- Keeps a welding robot's cables off a shaft that spins round them in the forearm's roll joint.
- Datum: the joint's output face. The forearm is screwed on in front of it and turns with the cables.
- In front, the forearm has a recess 66.4 mm across and 2 deep, then a 52 bore, 20 deep.
- Behind, the output is open to 60.5 mm. Inside it a 55 bore spins at up to 3,580 rpm, as far as 63 mm back; behind that a 68.6 bore turns with it, as far as 99.5.
- The cables and their divider need at least 48 mm inside.
- The drive belt must come off over the rear end.
- Dry, 400 a year.

Between 48 inside and a spinning 55 there are 3.5 mm a side for wall and air. I take a 49 bore and 51.8 outside: 1.4 of wall and a 1.6 gap. Acetal slides well against cable jackets, and does no harm if it ever touches the shaft. At 400 a year it is simply turned from tube.

The liner stands still against the cables because it is pressed into the forearm, 52.1 in the 52 bore over 19.5 mm. The press fit isn't trusted alone: a 66 collar, 1.9 thick, lies in the recess and laps the output's edge by 2.75, so the liner can't creep out.

It reaches 105 mm back, 5.5 past the spinning parts, so cables don't meet their edge. That end has no collar, and the belt slips over it.

The part in build123d (millimetres):

```python
"""J4 liner. It stands on its rear end, at z = 0, and z points forward; the joint's output face is at z = 105."""

import math
from typing import NamedTuple
from build123d import *

J4_RISE = 150  # elbow to the forearm's axis
NEAR = (0, -1, 0)
FRONT = (1, 0, 0)
LEAD_IN = 0.5  # chamfer on bores and spigots


def on_axis(x, y, z, turn=0):
    """A place whose z axis points forward, and its x axis to -y."""
    return Plane((x, y, z), x_dir=NEAR, z_dir=FRONT).location * Rot(0, 0, turn)


HERE = Location()


class Reducer(NamedTuple):
    """Closed reducer on its own main bearing; its flange seats on z = 0 and its output looks up."""
    flange: float
    flange_t: float
    body: float
    depth: float
    face: float
    output: float
    pcd: float
    count: int
    screw: int
    bore: float


WAVE_J4 = Reducer(128, 10, 106, 28, 22, 98, 117, 12, 4, 55)  # strain wave, large-bore size 32
J4_SEAT = on_axis(261, 0, J4_RISE)
J4_OUT = J4_SEAT.position.X + WAVE_J4.face
LINER_D, LINER_BORE, LINER_REAR, LINER_SEAT, LINER_COLLAR = 52, 49, 178, 22, (66, 2)


def outline(corners, inset=0.0):
    """A closed wire through corners (x, y, radius), listed anticlockwise and moved inward by inset."""
    points, spans = [Vector(*c[:2]) for c in corners], []
    for k, corner in enumerate(corners):
        a, b = (points[k] - points[k - 1]).normalized(), (points[(k + 1) % len(points)] - points[k]).normalized()
        turn = math.atan2(a.cross(b).Z, a.dot(b))
        inward = Vector(-a.Y - b.Y, a.X + b.X).normalized()
        p = points[k] + inward * (inset / math.cos(turn / 2))
        radius = max(corner[2] - math.copysign(1, turn) * inset, 1) if len(corner) > 2 and corner[2] else 0
        run, sag = radius * math.tan(abs(turn) / 2), radius / math.cos(turn / 2) - radius
        spans.append((p - a * run, p + inward * math.copysign(sag, turn), p + b * run) if radius else (p,))
    edges = []
    for span, following in zip(spans, spans[1:] + spans[:1]):
        edges += [Edge.make_three_point_arc(*span)] if len(span) > 1 else []
        edges.append(Edge.make_line(span[-1], following[0]))
    return Wire(edges)


def anticlockwise(corners):
    area = sum(a[0] * b[1] - b[0] * a[1] for a, b in zip(corners, corners[1:] + corners[:1]))
    return corners if area > 0 else corners[::-1]


def sketch(corners, plane=Plane.XY, height=0.0, inset=0.0):
    return plane.offset(height) * Face(outline(anticlockwise(corners), inset))


def turned(profile, place=HERE):
    """A solid of revolution from a profile of (radius, height, corner radius) about the z axis of place."""
    return Solid.revolve(sketch(profile, Plane.XZ), 360, Axis.Z).moved(place)


def broken(profile, size=LEAD_IN):
    """A turned profile with a chamfer on each square outside corner."""
    profile, out = anticlockwise(profile), []
    for k, corner in enumerate(profile):
        p = Vector(*corner[:2])
        a, b = p - Vector(*profile[k - 1][:2]), Vector(*profile[(k + 1) % len(profile)][:2]) - p
        cut = min(size, 0.4 * a.length, 0.4 * b.length)
        square = len(corner) == 2 and p.X > 0 and a.normalized().cross(b.normalized()).Z > 0.95
        out += [tuple(p - a.normalized() * cut)[:2], tuple(p + b.normalized() * cut)[:2]] if square else [corner]
    return out


LINER_FACES = (J4_OUT - LINER_REAR + 0.1, J4_OUT - LINER_REAR + LINER_COLLAR[1], J4_OUT - LINER_REAR + LINER_SEAT - 0.5)  # both faces of the collar, and the end
LINER = broken([(LINER_BORE / 2, 0), (LINER_D / 2 - 0.1, 0), (LINER_D / 2 - 0.1, LINER_FACES[0]), (LINER_COLLAR[0] / 2, LINER_FACES[0]), (LINER_COLLAR[0] / 2, LINER_FACES[1]),
                (LINER_D / 2 + 0.05, LINER_FACES[1]), (LINER_D / 2 + 0.05, LINER_FACES[2]), (LINER_BORE / 2, LINER_FACES[2])], 0.4)

with BuildPart() as liner:
    add(turned(LINER))

result = liner.part
```
